- Holds the front cover panel of a wheeled robot off its frame, one stay on each side.
- Datum: a point on top of a horizontal 22 mm steel rail, at the middle of the stay's seat. In plan the rail runs 22.5 degrees off the fore-and-aft direction. The stay is permanently fixed to it.
- The panel's screw point, on its inner face, is 108 mm forward and 50 mm up from there. At that point the panel leans back 28.5 degrees from vertical; 19 mm lower it turns vertical.
- An M4 screw enters from outside, square to the panel. Nobody can reach behind to hold a nut.
- Load: 80 N rearward, when someone pushes the robot back over a door sill by its front.
- Two needed a year.

A strip is enough to bridge from rail to panel, provided its end lies flat on the sloping face. I laser-cut it from 3 mm S235, 20 mm wide, and bend it twice: once to rise from the rail, once to turn back along the panel.

The foot lies flat for 39 mm on the rail, which gives length to weld although the tube crosses it at an angle.

The worst section is where the strip leaves the foot. There 80 N acts about 49 mm higher and bends it with 3.9 N m. The section is 20 × 3² / 6 = 30 mm³, which gives 130 MPa, below the steel's 235 MPa yield.

The upper leg has a 5.4 mm hole for a self-clinching M4 nut, so the panel can be screwed on from outside alone.

CAD program (OpenSCAD, mm):

```openscad
// Skirt stay; the skirt is the robot's cover.
//
// x points forward and z up from the floor. The datum on top of the rail is at (225, 0, 311).

$fn = 96;

CLINCH_HOLE = 5.4;  // for a self-clinching M4 nut
TUBE_D = 22;
UPPER_Z = 300;
STAY_W = 20;
STAY_T = 3;
STAY_FOOT = [-205, -245];
STAY_SCREW_Z = 362;
SKIRT_T = 1.5;
SKIRT_FRONT = -345;
FRONT_CREASE_Z = 343;
FRONT_LEAN = 28.5;
TUBE_R = TUBE_D / 2;
FOOT_Z = UPPER_Z + TUBE_R;
BEND_R = STAY_T;  // inside the bends
CORNER_R = 3;
eps = 0.01;

// The skirt's front at this height, or a face so far inside it.
function front_y(z, inside = 0) =
    max(SKIRT_FRONT + inside,
        SKIRT_FRONT + (z - FRONT_CREASE_Z) * tan(FRONT_LEAN) + inside / cos(FRONT_LEAN));

// The underside's corners as (x, z); the metal lies to their left.
// Its x points forward; STAY_FOOT and front_y count rearward.
STAY = [
    for (y = STAY_FOOT) [-y, FOOT_Z],
    for (z = [STAY_SCREW_Z - 18, STAY_SCREW_Z + 9]) [-front_y(z, SKIRT_T), z]
];
HEADINGS = [for (i = [0:2]) let (d = STAY[i + 1] - STAY[i]) atan2(d[1], d[0])];
STAY_NUT_Z = STAY_SCREW_Z - SKIRT_T * sin(FRONT_LEAN);

function normal(heading) = [-sin(heading), cos(heading)];

// One face of the bend at a corner, from the leg before it to the leg after it.
function bend(corner, r) =
    let (
        a = HEADINGS[corner - 1],
        b = HEADINGS[corner],
        centre = STAY[corner] + (BEND_R + STAY_T) / cos((b - a) / 2) * normal((a + b) / 2),
        n = ceil($fn * (b - a) / 360)
    )
    [for (i = [0:n]) centre - r * normal(a + (b - a) * i / n)];

function reversed(points) = [for (i = [len(points) - 1:-1:0]) points[i]];

module section() {
    underside = [
        STAY[0],
        each bend(1, BEND_R + STAY_T),
        each bend(2, BEND_R + STAY_T),
        STAY[3]
    ];
    top = [
        STAY[0] + STAY_T * normal(HEADINGS[0]),
        each bend(1, BEND_R),
        each bend(2, BEND_R),
        STAY[3] + STAY_T * normal(HEADINGS[2])
    ];
    polygon(concat(underside, reversed(top)));
}

// A place on a leg: x along it from its first corner, z up from its underside.
module on_leg(leg, along = 0) {
    translate([STAY[leg][0], 0, STAY[leg][1]])
        rotate([0, -HEADINGS[leg], 0])
            translate([along, 0, 0])
                children();
}

// Cuts the corners of an end at x = 0, with the strip on its +x side.
module end_corners() {
    translate([0, 0, -eps])
        linear_extrude(STAY_T + 2 * eps)
            for (side = [0, 1])
                mirror([0, side])
                    difference() {
                        translate([-eps, STAY_W / 2 - CORNER_R])
                            square([CORNER_R + eps, CORNER_R + eps]);
                        translate([CORNER_R, STAY_W / 2 - CORNER_R])
                            circle(CORNER_R);
                    }
}

difference() {
    rotate([90, 0, 0])
        linear_extrude(STAY_W, center = true)
            section();

    on_leg(0)
        end_corners();
    on_leg(2, norm(STAY[3] - STAY[2]))
        mirror([1, 0, 0])
            end_corners();

    on_leg(2, (STAY_NUT_Z - STAY[2][1]) / sin(HEADINGS[2]))
        translate([0, 0, -eps])
            cylinder(h = STAY_T + 2 * eps, d = CLINCH_HOLE);
}
```
